- Returns cold R134a vapour, 3.3 kg/h at about 8 kg/m³, from an accumulator to a compressor.
- Datum: x from the unit's centre line, y from its front, z from the bench.
- Accumulator neck: 6.44 mm bore, mouth at x = -38, y = 336, z = 73, facing +x.
- Compressor stub: 6.44 mm bore, mouth at x = 0, y = 470, z = 185, facing up. The compressor rocks a little on rubber.
- Both joints are brazed, with 8 mm of insertion.
- Foam is moulded round the accumulator back to y = 366. Its mould parts at z = 73, and the tube leaves it rearward at x = 0.
- A 2 mm capillary is soldered alongside for at least 300 mm, to warm the vapour. It joins just above the stub and goes on into the foam.
- A foam sleeve of 26 mm outside diameter covers the tube outside the foam.
- Limits for the sleeve: hood at z = 330; above z = 200, the console at y = 376.
- Tested at 25 bar.
- Quantity: 300 a year.

Two brazed sockets of 6.44 mm bore set the outside diameter at 6.35 mm. Copper suits the brazing and the soldered capillary, and a CNC bender forms the tube in one piece, about 490 mm long. With a 0.75 mm wall, 25 bar gives 2.5 × 4.85 / (2 × 0.75) = 8 MPa. The vapour moves at 3.3 / 3600 / 8 / (18.5 × 10⁻⁶) = 6 m/s, which helps to carry oil up the riser.

From the accumulator the tube runs level at z = 73, as the foam's mould needs. Behind the foam it climbs at y = 400 to z = 295, crosses over and drops into the stub. This tall inverted U gives the capillary about 390 mm of contact. It also lets the tube flex along both legs when the compressor rocks, which spares the brazed joints.

The three bends outside the foam lie in one plane, so the capillary can follow at the tube's side with the same radius. All four bends have a radius of 20 mm, more than the sleeve's 13 mm, so the sleeve can go round them.

The part in FreeCAD (millimetres):

```python
"""Suction tube."""

import math

import FreeCAD as App
import Part
from FreeCAD import Vector

PLATE_Z = 82
SKIN = 1
SPREADER_T = 8
SPREADER_Z = PLATE_Z - SKIN - SPREADER_T
LINE_D = 6.35
TUBE_WALL = 0.75
TUBE_R = 20
SOCKET = 8
ACCUMULATOR_X = -168
ACCUMULATOR_Y = 336
ACCUMULATOR_L = 130
SUCTION_X = 0
RISER_Y = 400
SUCTION_Z = 295
POT_Y = 470
STUB_Z = 185
SUCTION = [Vector(ACCUMULATOR_X + ACCUMULATOR_L - SOCKET, ACCUMULATOR_Y, SPREADER_Z),
           *[Vector(SUCTION_X, y, z) for y, z in ((ACCUMULATOR_Y, SPREADER_Z), (RISER_Y, SPREADER_Z), (RISER_Y, SUCTION_Z), (POT_Y, SUCTION_Z), (POT_Y, STUB_Z - SOCKET))]]


def centre_line(points, radius):
    """Polyline with its right-angled corners rounded to radius."""
    edges = []
    start = points[0]
    for before, corner, after in zip(points, points[1:], points[2:]):
        u = (before - corner).normalize()
        v = (after - corner).normalize()
        arc_start = corner + u * radius
        arc_mid = corner + (u + v) * (radius * (1 - math.sqrt(0.5)))
        arc_end = corner + v * radius
        edges.append(Part.LineSegment(start, arc_start).toShape())
        edges.append(Part.Arc(arc_start, arc_mid, arc_end).toShape())
        start = arc_end
    edges.append(Part.LineSegment(start, points[-1]).toShape())
    return Part.Wire(edges)


def rod(path, start, direction, radius):
    """Solid round bar along path."""
    profile = Part.Wire(Part.Circle(start, direction, radius).toShape())
    return path.makePipeShell([profile], True, False)


path = centre_line(SUCTION, TUBE_R)
d = LINE_D
wall = TUBE_WALL

direction = SUCTION[1] - SUCTION[0]
outside = rod(path, SUCTION[0], direction, d / 2)
bore = rod(path, SUCTION[0], direction, d / 2 - wall)

result = outside.cut(bore)
Part.show(result)
```
